A breaker's handle mustn't turn to ON while the cabinet door is open. A sprung plunger feels the door and, when it opens, steps into the way of a cam on the handle's axle.
- Zero is the inside of the operator's housing; distances run toward the door.
- Guide: a 5.2 mm hole from 0 to 23.
- Shut door: its inner face at 57.2. It holds the plunger 6.5 mm down.
- Cam: a plate from -4 to -1. Its lobe comes within 3 mm of the hole's axis and must be stopped; the rest of its edge stays 9 mm away and must pass.
- With the door shut, the lobe passes freely too.
- Spring: 5.5 mm bore, standing on the guide's end at 23. With the door shut it is 11 mm long and pushes toward the door with 1.6 N.
- Forced handle: about 60 N sideways from the lobe.
- 3,000 a year; 0 to 50 °C.

This is a rod with a head: the rod feels the door, the head stops the cam.

The head is 10 mm across, so it reaches 5 mm from the axis. The lobe comes within 3, which gives a 2 mm catch, and the rest of the cam passes with 4 mm to spare. The head is 2.5 mm thick. Risen, it rests against the housing and stands beside the cam's plate; with the door shut it lies 2.5 mm clear of it.

The rod is 5 mm in diameter and 57.2 + 6.5 = 63.7 mm long under the head. The cam pushes at most 2.1 mm from the guide, so 60 N bends it with only 60 x 2.1 / 12.3 = 10 MPa.

It goes in from inside, head last. The spring's seat must therefore be added outside: a groove 4 mm in diameter takes an E-clip. The tip is chamfered to enter hole and spring.

I head it from C10C wire, because turning would cut a 10 mm bar down to 5 over nearly its whole length. It is zinc plated.

The model, in CadQuery:

```python
"""Door plunger. z = 0 is under its head, which lies on the housing's inside while the door is open; Z runs toward the door."""

from math import radians, sin, tan
import cadquery as cq

SHEET = 2
FINE_DRAFT = 0.6
EDGE_BREAK = 0.4
FRAME_D = 165
GUARD_T = 0.8
BREAKER_FACE = 94
THROW = 21
TOGGLE_R = 55
CASE_W = 97
CASE_H = 25
CASE_WALL = 3
SLIDER_L = 28
ROD_Z = 12
ROD_D = 5
HEAD_D, HEAD_H, GROOVE_D, GROOVE_W, CLIP_T = 10, 2.5, 4, 0.75, 0.7
SENSOR_BOSS = 45
SENSOR_TRAVEL = 6.5
DOOR_DEPTH = 13
DOOR_FACE = FRAME_D + DOOR_DEPTH
SLIDER_TRAVEL = 2 * TOGGLE_R * sin(radians(THROW))
ROD_WALL = CASE_W / 2 - ROD_Z * tan(radians(FINE_DRAFT))  # from the handle's axle to the housing's side, where another rod with the same spring passes
ROD_CLIP_Y = -(SLIDER_TRAVEL + SLIDER_L) / 2 - CLIP_T
INTERLOCK_SPRING_L = ROD_CLIP_Y + ROD_WALL - CASE_WALL
OPERATOR_Y = SHEET + GUARD_T + BREAKER_FACE
SENSOR_Z = CASE_H - CASE_WALL - SENSOR_TRAVEL
DOOR_PLUNGER = (DOOR_FACE - SHEET - OPERATOR_Y - SENSOR_Z, SENSOR_BOSS + INTERLOCK_SPRING_L - SENSOR_Z)


def clip_groove(start):
    """The groove for an E-clip DIN 6799 4."""
    return (
        cq.Workplane("XY")
        .workplane(offset=start + CLIP_T / 2 - GROOVE_W / 2)
        .circle(GROOVE_D)
        .circle(GROOVE_D / 2)
        .extrude(GROOVE_W)
    )


def headed_rod(length, clip):
    head = (
        cq.Workplane("XY")
        .circle(HEAD_D / 2)
        .extrude(-HEAD_H)
        .edges("%CIRCLE")
        .chamfer(EDGE_BREAK)
    )
    rod = (
        cq.Workplane("XY")
        .circle(ROD_D / 2)
        .extrude(length)
        .faces(">Z")
        .edges()
        .chamfer(2 * EDGE_BREAK)
    )
    return head.union(rod).cut(clip_groove(clip))


result = headed_rod(*DOOR_PLUNGER)
```
